Inside a pool cleaner's sealed control panel, a ring must clamp the flange of a silicone push-button against the underside of the panel so that no water passes at 3 m depth. On the button's axis, and measured down from that underside, the panel (polycarbonate) has a 22 mm hole and a round collar of 33.2 mm bore that reaches 3.6 mm down; the button's flange is 27 mm across and 2 mm thick when free, and its hollow skirt is 19 mm inside. The button is 50 Shore A and wants a squeeze of about a fifth. Water pushes it inward with about 11 N, a finger with 6 N more. Yearly need: 20,000.

The squeeze makes the seal, so it should come from a moulded step and not from how hard someone presses during bonding. The ring butts against the panel's underside, and its recess is 1.6 mm deep: a 2 mm flange is squeezed by 20 %.

Silicone doesn't shrink in volume, so it needs somewhere to go. The squeezed band displaces about 77 mm³; the recess is some 28.5 mm across and leaves about 100 mm³ round the flange.

Under the flange the ring is 2 mm thick, with a 19 mm bore that supports it right to the skirt and leaves the button's middle free to move.

The outside is 33 mm at the back and narrows to 32.8 mm at the panel, for draft. The collar's bore tapers alike about its 33.2 mm, which leaves some 0.15 mm all round for adhesive. Squeeze and water together load that joint with roughly 130 N over 370 mm², about 0.35 MPa. I use polycarbonate like the panel, so that one adhesive suits both. It is a plain two-part moulding, parted at its flat back.

The part in CadQuery (millimetres):

```python
"""Key ring. Bonded into the panel's collar, round the key, which is the push-button.
z = 0 is the panel's outer face; its underside, on which the ring butts, lies at -PANEL_FACE."""

import cadquery as cq

KEY_D = 22
PANEL_FACE = 2.5

KEY_SEAT = -4.1
KEY_RING_R = KEY_D / 2 + 5.5

r = KEY_D / 2
result = (
    cq.Workplane("XZ")
    .polyline([(r - 1.5, KEY_SEAT - 2), (KEY_RING_R, KEY_SEAT - 2), (KEY_RING_R - 0.1, -PANEL_FACE), (r + 3.3, -PANEL_FACE),
               (r + 3.2, KEY_SEAT), (r - 1.5, KEY_SEAT)])
    .close()
    .revolve(360, (0, 0, 0), (0, 1, 0))
)
```
